Two identical rails, one turned over, hold the top and bottom edges of an oven door's floating glass pane. Heights count outward from the door's centre, depths backward from a flat steel strip that closes the front of the rail's channel.

- Pad: a silicone channel round the glass edge, 348 mm long, 16.7 mm deep, from height 166 to 176 mm. Its rib pushes the steel apart at 167.5 mm, with an estimated 450 N.
- Pane: 348 mm square, 3.8 kg, standing in the lower rail. It may slide 2 mm sideways.
- Guides: three 7 mm necks at height 189 mm, at 0 and ±152 mm across. The rail slides along them with 0.5 mm play all round. Lock nuts with 11.8 mm flanges stop it when the door is open.
- Room: heights from 162 to 203 mm, and 25 mm of depth.

It sits near a hot chamber rim and gets wiped with alcohol. Quantity: 1,200 a year.

A Z section does both jobs: its inner half wraps the padded glass, and its outer half rides on the guides. I laser-cut and fold it from 1 mm stainless 304, which needs no coating near the hot rim.

The web lies on the pad's floor at 176 mm. Behind the glass a lip comes down to 166 mm, level with the pad's edge. The pad's rib loads the lip with 450 / 348 = 1.3 N/mm, 9 mm from the middle of the web. That bends the web to 1.3 × 9 × 6 / 1² = 70 MPa, about a third of the proof stress of 304.

The flange runs from the web out to 202 mm, 1 mm inside the room given. Its three 8 mm holes give the 7 mm necks their play, and the nuts' 11.8 mm flanges can't pass them.

A tab folded down at each end stands 2 mm beyond the glass, so the pane can't slide out sideways.

The model, in CadQuery:

```python
"""Pane rail. A Z section over the pane's edge, with a tab at each end; x = 0 is the front of its flange, where the strip lies."""

import cadquery as cq
from cadquery.selectors import NearestToPointSelector as Nearest

SKIN = 1.0
PANE = 348
PANE_T = 12.7
PAD, PAD_LAP, RAIL_TOP = 1, 8, 202
PAD_BACK = 3
GLAZING_PLAY = 2  # over the pane, which stands in the lower rail
PAD_FLOOR = (PANE + GLAZING_PLAY) / 2
PANE_STUD_Y, PANE_STUD_Z = (-152, 0, 152), 189
GUIDE_HOLE = 8

edge, lip_x = PANE / 2, -PANE_T - PAD_BACK - PAD - SKIN
web = PAD_FLOOR + PAD + SKIN
lip_z = edge - PAD_LAP

# Z section: flange, web and lip, bent to an inside radius of one thickness
rail = (
    cq.Workplane("XZ", origin=(0, edge, 0))
    .polyline([
        (-SKIN, RAIL_TOP), (-SKIN, web), (lip_x, web), (lip_x, lip_z),
        (lip_x + SKIN, lip_z), (lip_x + SKIN, web - SKIN), (0, web - SKIN), (0, RAIL_TOP),
    ])
    .close()
    .extrude(PANE)
    .edges(Nearest((-SKIN, 0, web)) + Nearest((lip_x + SKIN, 0, web - SKIN)))
    .fillet(SKIN)
    .edges(Nearest((0, 0, web - SKIN)) + Nearest((lip_x, 0, web)))
    .fillet(2 * SKIN)
)

# End tabs, folded down from the web between its bends
tab_x = lip_x / 2
tabs = (
    cq.Workplane("YZ", origin=(lip_x + 2 * SKIN, 0, 0))
    .polyline([
        (web, lip_z), (web, web), (-web, web), (-web, lip_z),
        (-web + SKIN, lip_z), (-web + SKIN, web - SKIN), (web - SKIN, web - SKIN), (web - SKIN, lip_z),
    ])
    .close()
    .extrude(-lip_x - 4 * SKIN)
    .edges(Nearest((tab_x, web - SKIN, web - SKIN)) + Nearest((tab_x, -web + SKIN, web - SKIN)))
    .fillet(SKIN)
    .edges(Nearest((tab_x, web, web)) + Nearest((tab_x, -web, web)))
    .fillet(2 * SKIN)
)

# Guide holes through the flange
guide_holes = (
    cq.Workplane("YZ")
    .pushPoints([(y, PANE_STUD_Z) for y in PANE_STUD_Y])
    .circle(GUIDE_HOLE / 2)
    .extrude(-SKIN)
)

result = rail.union(tabs).cut(guide_holes)
```
